Folding a drone's arm starts with a finger on its latch, and this part is what the finger pushes. Datum: the latch pawl's pin, level and across the arm; x outboard, z up.

The pawl is 14 wide. Its flat underside lies at z = -12, from x = -4.5 to 3.8, with an M3 thread straight below the pin. Pushing inboard turns it 20 degrees against a spring of 4 to 8 N that acts 6 below the pin.

The arm's pivot is at x = 17. Folded, the arm hangs just outboard of the button and is 14 wide there, so the finger must reach the button at either side of it, gloved or not. A shell below leaves room down to z = -22, also with the pawl swung.

The push should stay near half the spring's force. The part sees rain, dust and knocks. We need 320 a year.

With the arm hanging in front, a plain knob under the pawl couldn't be reached. I make a crossbar 48 wide, so a wing of about 17 stands out on each side of the arm.

The bar runs from z = -7 to -18. A finger at its middle pushes about 12.5 below the pin, twice the spring's lever of 6, so it feels 2 to 4 N. Swung by 20 degrees, its lowest edge comes to about z = -19 and clears the shell.

Behind the bar a shallow cup holds the pawl's sole: a floor of 3, and cheeks of 2.3 that stop the button from turning on its single M3 screw. The cup has 0.2 of play a side.

Forces are a few newtons and the form is a bar with a cup, so PA12 printed from powder does it in one piece without a tool. The wings are 2.5 thick with corners of 4, which is kind to fingers.

CAD program (CadQuery, mm):

```python
"""Latch button. The origin is on the arm's pivot, so the pawl's pin, the brief's datum, lies at x = -17."""

import cadquery as cq

M3_CLEAR = 3.4
KNUCKLE_W = 14
PAWL_X = -17
PAWL_HUB = 4.5
PAWL_SOLE = -12
PAWL_BACK = PAWL_X - PAWL_HUB
BUTTON_T, BUTTON_CHEEK, BUTTON_W, BUTTON_X, BUTTON_Z = 3, 2.5, 48, (-12.5, -10), (-18, -7)


def block(x, y, z):
    """A block between the given limits."""
    return cq.Workplane("XY", origin=(x[0], y[0], z[0])).box(x[1] - x[0], y[1] - y[0], z[1] - z[0], centered=False)


def span(size):
    return (-size / 2, size / 2)


button = (
    cq.Workplane("YZ", origin=(BUTTON_X[0], 0, sum(BUTTON_Z) / 2))
    .rect(BUTTON_W, BUTTON_Z[1] - BUTTON_Z[0])
    .extrude(BUTTON_X[1] - BUTTON_X[0])
    .edges("|X")
    .fillet(4)
    .union(block((PAWL_BACK + 0.5, BUTTON_X[1]), span(KNUCKLE_W + 2 * BUTTON_CHEEK), (PAWL_SOLE - BUTTON_T, PAWL_SOLE + BUTTON_CHEEK)))
    .cut(block((PAWL_BACK, BUTTON_X[1]), span(KNUCKLE_W + 0.4), (PAWL_SOLE, BUTTON_Z[1])))
    .cut(cq.Workplane("XY", origin=(PAWL_X, 0, PAWL_SOLE - BUTTON_T)).circle(M3_CLEAR / 2).extrude(BUTTON_T))
)

result = button
```
